A feeler on an animatronic spider needs a stiff core beyond the spring that lets it fold.

- Datum: the centre of the ball at the feeler's root.
- The spring is close-wound with a 6.4 mm bore. It ends 72.5 mm out, and the core is bonded into that end.
- The feeler's centre line runs straight for 92 mm, turns down by 62 degrees and runs another 146 mm to the tip.
- The foam cover is 12 mm in radius at the tip, which visitors touch and which must feel soft.
- Folding puts about 0.5 N m on the core.
- It nods every two seconds, so low weight helps the drive.
- Eighty a year.

A 6 mm rod slides into the 6.4 mm spring with 0.2 mm all round for adhesive, over a 12 mm lap. In bending, 0.5 N m / 21 mm³ = 24 MPa, so plain S235 is ample. A tube would save little, as the rod weighs only about 36 g.

The rod begins 60.5 mm from the ball's centre. Its bend, with a 30 mm radius, starts 1.5 mm beyond the spring, so the lap is straight. The rod stops 14 mm short of the feeler's tip, and the end that visitors touch is foam alone.

It is sawn, bent once and zinc-plated.

The part in FreeCAD (millimetres):

```python
"""Palp core."""

import math
import FreeCAD as App
import Part
from FreeCAD import Vector

PALP_PATH = [74, (-62, 30), 128]
ROD_D = 6
STUB_ROOT, STUB_L, PALP_SHORT = 3.5, 28, 14
NECK_L = 60
NECK_LAP = 12
NECK_FROM = STUB_L - STUB_ROOT - NECK_LAP


def polar(r, angle):
    return Vector(r * math.cos(math.radians(angle)), r * math.sin(math.radians(angle)), 0)


def core_of(steps, root, short):
    """The path of a limb's steel core: it starts some way out from the pivot, and stops short of the tip."""
    return [steps[0] + root, *steps[1:-1], steps[-1] - short], (-root, 0), 0


def bent_rod(d, steps, start=(0, 0), heading=0):
    """A rod along a centre line in XY, from straights and bends."""
    at = Vector(*start, 0)
    circle = Part.Circle(at, polar(1, heading), d / 2)
    disc = Part.Face(Part.Wire(circle.toShape()))
    pieces = []
    for step in steps:
        if isinstance(step, tuple):
            angle, r = step
            side = math.copysign(90, angle)
            centre = at + polar(r, heading + side)
            axis = Vector(0, 0, math.copysign(1, angle))
            pieces.append(disc.revolve(centre, axis, abs(angle)))
            disc = disc.rotated(centre, axis, abs(angle))
            at = centre + polar(r, heading - side + angle)
            heading += angle
        else:
            way = polar(step, heading)
            pieces.append(disc.extrude(way))
            disc = disc.translated(way)
            at = at + way
    return pieces[0].multiFuse(pieces[1:]).removeSplitter()


PALP_CORE = core_of(PALP_PATH, NECK_LAP - NECK_FROM - NECK_L, PALP_SHORT)

result = bent_rod(ROD_D, *PALP_CORE)
Part.show(result)
```
